The bending joint of a robot wrist is driven by a belt, from a motor further back in the forearm. The part wanted is the pulley on the reducer's input shaft.

- Shaft: diameter 14, 13.5 long beyond its shoulder, key 5 × 5 × 12, M5 thread in the end for a retaining screw and washer.
- Belt: HTD 5M, 9 wide. The motor has a 20-tooth pulley with a guide on both sides, and may turn at 5,000 rpm.
- The input shaft must reach 3,083 rpm, with at least 5% of motor speed in hand.
- Peak torque at this shaft 1.1 N m, reversing.
- The belt goes on sideways, after the pulley.
- Space: a dry, covered pocket of radius 45 round the shaft.
- 400 a year.

More teeth mean more torque at the joint, but the motor's speed sets the limit. Thirty teeth need 3,083 × 30 / 20 = 4,625 rpm, 7.5% under the maximum. Thirty-two would need 4,933 and leave 1%.

The pulley is 14 long on a 13.5 shaft end. It stands half a millimetre proud, so the end washer presses it against the shoulder instead of bottoming on the shaft.

A flange 2 thick on the shoulder side, 51.6 across, stops the belt from running inward. The outer side stays open for fitting the belt, and the guided motor pulley keeps it from walking off. Twelve millimetres of teeth leave room for the 9 mm belt to settle.

Peak belt pull is 1.1 / 0.0239 = 46 N. That is little for 6061, which is turned, grooved on the mill and broached for the key.

The model, in FreeCAD:

```python
"""J5 pulley."""

import math

import FreeCAD as App
import Part
from FreeCAD import Vector

SHAFT, KEY_WIDTH = 14, 5
BELT_PITCH = 5
TEETH = 30
PULLEY_WIDTH, PULLEY_FLANGE, PULLEY_GROOVE, PULLEY_DEPTH = 14, 2, 3, 2.16


def polar(radius, angle, centre=(0, 0)):
    return Vector(centre[0] + radius * math.cos(math.radians(angle)), centre[1] + radius * math.sin(math.radians(angle)), 0)


def hull(*circles):
    """The face that a band round the circles (x, y, r) takes in, counterclockwise."""
    normals = []
    for (x0, y0, r0), (x1, y1, r1) in zip(circles, circles[1:] + circles[:1]):
        normals.append(math.degrees(math.atan2(y1 - y0, x1 - x0) - math.acos((r0 - r1) / math.hypot(x1 - x0, y1 - y0))))
    edges = []
    for k, (x, y, r) in enumerate(circles):
        start, end, after = normals[k - 1], normals[k], circles[(k + 1) % len(circles)]
        edges.append(Part.Arc(*(polar(r, start + (end - start) % 360 * f, (x, y)) for f in (0, 0.5, 1))).toShape())
        edges.append(Part.LineSegment(polar(r, end, (x, y)), polar(after[2], end, after)).toShape())
    return Part.Face(Part.Wire(edges))


def spun(profile):
    """The profile [(radius, height), ...] turned about the Z axis."""
    points = [Vector(r, 0, h) for r, h in profile]
    outline = Part.Face(Part.makePolygon(points + points[:1]))
    return outline.revolve(Vector(0, 0, 0), Vector(0, 0, 1), 360)


def chamfered(profile, size=0.5):
    """The counterclockwise half section with its outer corners broken."""
    points = []
    for k, corner in enumerate(profile):
        here, before, after = (Vector(*p, 0) for p in (corner, profile[k - 1], profile[(k + 1) % len(profile)]))
        if (here - before).cross(after - here).z > 0:
            for p in (before, after):
                point = here + (p - here).normalize() * size
                points.append((point.x, point.y))
        else:
            points.append(corner)
    return points


def hub_keyway():
    """Width of a hub's keyway to DIN 6885, and its floor's distance from the axis."""
    return KEY_WIDTH, SHAFT / 2 + 2.3


def broached():
    width, floor = hub_keyway()
    return Part.makeBox(floor, width, 200, Vector(0, -width / 2, -100))


def pulley_radius(teeth):
    return round(teeth * BELT_PITCH / (2 * math.pi) - 0.572, 2)


def groove_path(teeth):
    """Centres of a round of the groove's width that goes in along one flank and out along the other."""
    radius = pulley_radius(teeth)
    return [(radius + 2.5, -0.9), (radius - PULLEY_DEPTH + PULLEY_GROOVE / 2, 0), (radius + 2.5, 0.9)]


def pulley_profile(teeth, bore):
    """z = 0 is the face that seats; the flange lies on that side."""
    radius = pulley_radius(teeth)
    return chamfered([(bore / 2, 0), (radius + 2.5, 0), (radius + 2.5, PULLEY_FLANGE), (radius, PULLEY_FLANGE), (radius, PULLEY_WIDTH), (bore / 2, PULLEY_WIDTH)], 0.3)


def make_j5_pulley():
    """Toothed for an HTD 5M belt, with one groove on +X."""
    wheel = spun(pulley_profile(TEETH, SHAFT))
    outline = hull(*[(x, y, PULLEY_GROOVE / 2) for x, y in groove_path(TEETH)[::-1]])
    outline.translate(Vector(0, 0, PULLEY_FLANGE))
    groove = outline.extrude(Vector(0, 0, PULLEY_WIDTH))
    grooves = [groove.rotated(Vector(0, 0, 0), Vector(0, 0, 1), 360 / TEETH * k) for k in range(TEETH)]
    return wheel.cut(grooves).cut(broached()).removeSplitter()


result = make_j5_pulley()
Part.show(result)
```
